- A long roller turns on a fixed steel tube beside a hoist drum and keeps the rope off the frame. This part stops the roller from wandering along the tube; one sits at each end.
- Tube: 57 mm outside, 5 mm wall, as rolled. It can't be machined, and its ends are closed off once the frame is built.
- Roller's end: a plastic bush with a flat face, 58 mm inside and 108 mm outside, which rubs on this part.
- End play: about 0.5 mm, set on the machine.
- Push along the tube: up to 0.5 kN, from the rope's slant.
- Size limit: no larger across than the bush, so that the rope can't catch on it.
- Outdoors, wet. Two rollers a machine, 48 parts a year.

With a raw tube and play that is set in place, a plain ring with a set screw is enough. It slides on before the frame is closed and locks anywhere.

The bore is 58 mm, 1 mm over the tube, because rolled tube is neither quite round nor quite to size. The outside is 81 mm. That leaves an 11.5 mm wall, enough thread for one M10 screw that ends just under the surface. It also stays well inside the bush's 108 mm, while the face between 58 and 81 mm gives the plastic a broad ring to run on.

The length is 22 mm, with the screw in the middle, so there are 6 mm of steel on each side of the thread.

Half a kilonewton is little for an M10 screw, so S235 will do. The ring is turned, drilled and tapped from one side, and painted.

The model, in CadQuery:

```python
"""Roller collar."""

import cadquery as cq

COLLAR = dict(outside=81, bore=58, length=22)
edge = 1

# Ends have lead-in chamfers.
piece = (
    cq.Workplane("XY")
    .circle(COLLAR["outside"] / 2)
    .circle(COLLAR["bore"] / 2)
    .extrude(COLLAR["length"])
    .edges("%CIRCLE")
    .chamfer(edge)
)

hole = cq.Workplane("YZ", origin=(0, 0, COLLAR["length"] / 2)).circle(5).extrude(60)

result = piece.cut(hole)
```
